The top plate of a nanopositioner rests on three ball joints that must have no play. In each, a spring presses a small seat down on the ball. Please design that seat; we use 120 a year. Heights are from the ball's centre, upward.

- Ball: hardened stainless steel, 4 mm, greased, with a flat on top at 1.9 mm.
- The ball tilts up to 21 degrees in any direction and also turns. The flat's edge must never reach the contact.
- The seat slides in a bore of 4.5 mm and must be free to centre itself on the ball.
- Spring: 3 mm outside and 1.8 mm inside, pressing with 24 N. Its lower end is at 2.6 mm.
- Under overload the seat must come up against a fixed ring at 2.7 mm, which has a 3.2 mm hole.
- Clean room, 15 to 35 °C.

The seat is a ring 4.4 mm in diameter and 1.5 mm thick, with a 90 degree cone for the ball. It is turned from nickel silver, which runs well on greased hardened steel without seizing and does not rust. At 120 a year turning needs no tooling.

The cone touches the ball on a circle of about 2.8 mm, 45 degrees from the axis. The edge of the ball's flat lies 18 degrees from its axis, and 21 degrees of tilt bring it to 39, so the contact stays on the sphere. A 120 degree cone would touch at 30 degrees, and the flat would run into it.

In the 4.5 bore the seat has 0.05 mm of room all round, enough to settle on the ball. Its back is at 2.6 mm, 0.1 short of the fixed ring.

A 1.6 mm hole goes through the middle. Without it the cone would break out of the back in a thin, sharp edge. It is smaller than the spring's inside, so the whole coil is supported.

The part in build123d (millimetres):

```python
"""Ball seat."""

from math import cos, radians, tan
from build123d import *

BALL_D = 4
BALL_PLAY = 0.02
SEAT_D, SEAT_Z, SEAT_TOP, SEAT_CONE, SEAT_HOLE = 4.4, 1.1, 2.6, 90, 1.6
UP = (Align.CENTER, Align.CENTER, Align.MIN)


def cone_radius(z, angle):
    """Radius of a conical seat at z from the ball's centre toward the apex, drawn BALL_PLAY clear of the ball; the spring closes this gap."""
    return (BALL_D / 2 + BALL_PLAY) / cos(radians(angle / 2)) - z * tan(radians(angle / 2))


with BuildPart() as ball_seat:
    with Locations((0, 0, SEAT_Z)):
        mouth = cone_radius(SEAT_Z, SEAT_CONE)
        Cylinder(SEAT_D / 2, SEAT_TOP - SEAT_Z, align=UP)
        Cone(mouth, 0, mouth, align=UP, mode=Mode.SUBTRACT)
    Hole(SEAT_HOLE / 2)

result = ball_seat.part
```
